The traction battery under a van is closed by a flat lid that workshops must be able to take off, and the joint has to keep out spray, salt and hose water from -20 to +40 °C. The tray measures 880 x 1,080 mm over its walls and has a lip 28 mm wide, flat from 4 mm outside the wall and rounded to 30 mm at the corners. From the tray's middle, posts of 7.1 mm stand 3 mm above the lip and stop the lid: seven along each long side, 457 mm out and 170 apart, and six along each short side, 557 mm out and 160 apart. We need 3,000 seals a year.

The posts fix the closed gap at 3 mm, whatever the screws' torque. I make the seal 4.5 mm thick, so it is always squeezed by a third, enough to follow a welded lip that isn't quite flat.

Closed-cell EPDM sponge suits this: it is soft enough for screws 170 mm apart, it takes up no water, and it stands frost and salt. Solid rubber would need far more force and would lift the lid between the screws.

The ring covers the whole flat part of the lip, 24 mm wide, from an opening of 888 x 1,088 mm to the lip's outer edge. It keeps off the bend, where it would be squeezed unevenly. Holes of 8 mm clear the 26 posts and leave 9 mm of unbroken sponge on the inner side. It is cut in one piece from sheet, so there is no joint to leak.

The model, in build123d:

```python
"""Lid gasket."""

from math import radians, sin, tan
from build123d import *

PACK = (880, 1080, 145)
PACK_LIP = 28
X, Y, Z = Vector(1, 0, 0), Vector(0, 1, 0), Vector(0, 0, 1)
SIDES = (1, -1)
CUT = Mode.SUBTRACT


def outline(points):
    """A face through corners (u, v) or (u, v, radius)."""
    spots, edges, ends = [Vector(*p[:2]) for p in points], [], []
    for k, p in enumerate(spots):
        a, b = (spots[k - 1] - p).normalized(), (spots[(k + 1) % len(spots)] - p).normalized()
        r, half = points[k][2] if len(points[k]) > 2 else 0, radians(a.get_angle(b)) / 2
        ends.append((p + a * (r / tan(half)), p + b * (r / tan(half))))
        if r:
            edges.append(Edge.make_three_point_arc(ends[-1][0], p + (a + b).normalized() * (r / sin(half) - r), ends[-1][1]))
    edges += [Edge.make_line(ends[k - 1][1], e[0]) for k, e in enumerate(ends) if (ends[k - 1][1] - e[0]).length > 1e-6]
    return Face(Wire(edges))


def oblong(w, h, r=0, at=(0, 0)):
    return [(at[0] + i * w / 2, at[1] + j * h / 2, r) for i, j in ((-1, -1), (1, -1), (1, 1), (-1, 1))]


def span(axis, a, b):
    """Sketch plane and way for a feature from a to b along "x" (sketched in y, z), "y" (in x, z), "z" (in x, y) or a plane's normal."""
    if isinstance(axis, Plane):
        return axis.offset(a), axis.z_dir * (b - a)
    return {"x": (Plane.YZ.offset(a), X * (b - a)), "y": (Plane.XZ.offset(-a), Y * (b - a)), "z": (Plane.XY.offset(a), Z * (b - a))}[axis]


def pad(points, axis, a, b, mode=Mode.ADD):
    """Extrudes an outline."""
    plane, way = span(axis, a, b)
    extrude(plane * outline(points), amount=way.length, dir=way.normalized(), mode=mode)


def rounds(spots, d, axis, a, b, mode=Mode.ADD):
    """Extrudes a circle at each spot."""
    plane, way = span(axis, a, b)
    extrude(Sketch([plane * Pos(*p) * Face(Wire.make_circle(d / 2)) for p in spots]), amount=way.length, dir=way.normalized(), mode=mode)


def holes(spots, d, axis, a, b):
    rounds(spots, d, axis, a, b, CUT)


LID_SCREWS = [*((s * (PACK[0] / 2 + 17), y) for s in SIDES for y in range(-510, 511, 170)), *((x, s * (PACK[1] / 2 + 17)) for s in SIDES for x in range(-400, 401, 160))]
LID = oblong(PACK[0] + 2 * PACK_LIP, PACK[1] + 2 * PACK_LIP, 30)
GASKET_T = 4.5

with BuildPart() as gasket:
    pad(LID, "z", 0, GASKET_T)
    pad(oblong(PACK[0] + 8, PACK[1] + 8, 6), "z", 0, GASKET_T, CUT)
    holes(LID_SCREWS, 8, "z", 0, GASKET_T)

result = gasket.part
```
